This piece keeps a welding robot's torch cable apart from the motor leads where both pass through the forearm's turning joint.

Count x forward from its rear end. From x = 0 to 6 it turns inside a fixed, greased bore of 42.8 mm. At x = 45 the tip of an M4 screw comes in from the robot's right and must stop it turning or sliding. From x = 220 it is bedded with sealant in a cast collar, also 42.8 mm bore, whose front face leans: it ends at x = 227 below and x = 240 above. From x = 41 to 219 it runs inside a tube of 52 mm bore, and flat leads 2 mm thick must fit in the space around it.

The torch cable is up to 36 mm thick and slides and twists in it, with ±170° of turn. Hot dust comes down with it. 400 pieces a year.

The cable needs a free bore and the leads need room outside, so the wall must be thin and still stand years of rubbing. Drawn S235 tube of 42.4 by 1.2 mm does both: 40 mm clear inside, 4.8 mm left round it for the 2 mm leads, and 0.2 mm all round in both seats for grease or sealant.

As the tube comes to size, only the ends need work. The rear is sawn square. The front is sawn at 16°, so that it reaches x = 227 below and 239 above and follows the collar's leaning face within 5 mm. Sawn square at 239, it would stand 12 mm out of the collar below, in the cable's way.

Both ends are deburred by 0.3 mm, because a sharp rim would cut the cable's jacket. One 4.1 mm hole through the right-hand wall, 45 mm from the rear, takes the screw's tip. The cable rubs over this hole too, and a sharp rim would cut it here as well, so the hole is countersunk 0.3 mm deep from inside the bore. That leaves at least 0.8 mm of wall for the tip to bear on.

CAD program (CadQuery, mm):

```python
"""Torch liner. Z runs forward, X to the robot's left and Y up; the rear end lies at z = 23, so the brief's x is z - 23."""

from math import cos, radians, sin
import cadquery as cq

BREAK = 0.3  # chamfer on cut edges that a hand meets

GUIDE_X = 23
TUBE_4_END = 64
LINER_D, LINER_BORE, LINER_FRONT, LINER_MITRE = 42.4, 40, 256, 16  # the torch cable's own passage, inside the tube of 52 mm bore; its mouth is cut aslant
COIL_SCREW_X = TUBE_4_END + 4
LINER_KEY_HOLE_D, LINER_KEY_HOLE_DEPTH = 4.1, 3  # hole for the coil disc's screw
KEY_HOLE_TIP = LINER_KEY_HOLE_D / 2 + BREAK - (LINER_D - LINER_BORE) / 2  # of the 90 degree countersink that breaks the hole's rim in the bore, from the hole's face

slant = cq.Plane(
    origin=(0, 0, LINER_FRONT),
    xDir=(1, 0, 0),
    normal=(0, -sin(radians(LINER_MITRE)), cos(radians(LINER_MITRE))),
)
mitre = cq.Workplane(slant).rect(2 * LINER_D, 2 * LINER_D).extrude(30)

key_hole = (
    cq.Workplane("YZ", origin=(-LINER_D / 2 - 1, 0, COIL_SCREW_X))
    .circle(LINER_KEY_HOLE_D / 2)
    .extrude(LINER_KEY_HOLE_DEPTH + 1)
)
key_hole_sink = (
    cq.Workplane("XY", origin=(-LINER_D / 2, 0, COIL_SCREW_X))
    .polyline([
        (-KEY_HOLE_TIP, 0),
        (LINER_KEY_HOLE_DEPTH, 0),
        (LINER_KEY_HOLE_DEPTH, KEY_HOLE_TIP + LINER_KEY_HOLE_DEPTH),
    ])
    .close()
    .revolve(360, (0, 0, 0), (1, 0, 0))
)

liner = (
    cq.Workplane("XY", origin=(0, 0, GUIDE_X))
    .circle(LINER_D / 2)
    .circle(LINER_BORE / 2)
    .extrude(LINER_FRONT + 10 - GUIDE_X)
    .cut(mitre)
    .edges("not %LINE")
    .chamfer(BREAK)
    .cut(key_hole)
    .cut(key_hole_sink)  # from inside, where the cable rubs
)

result = liner
```
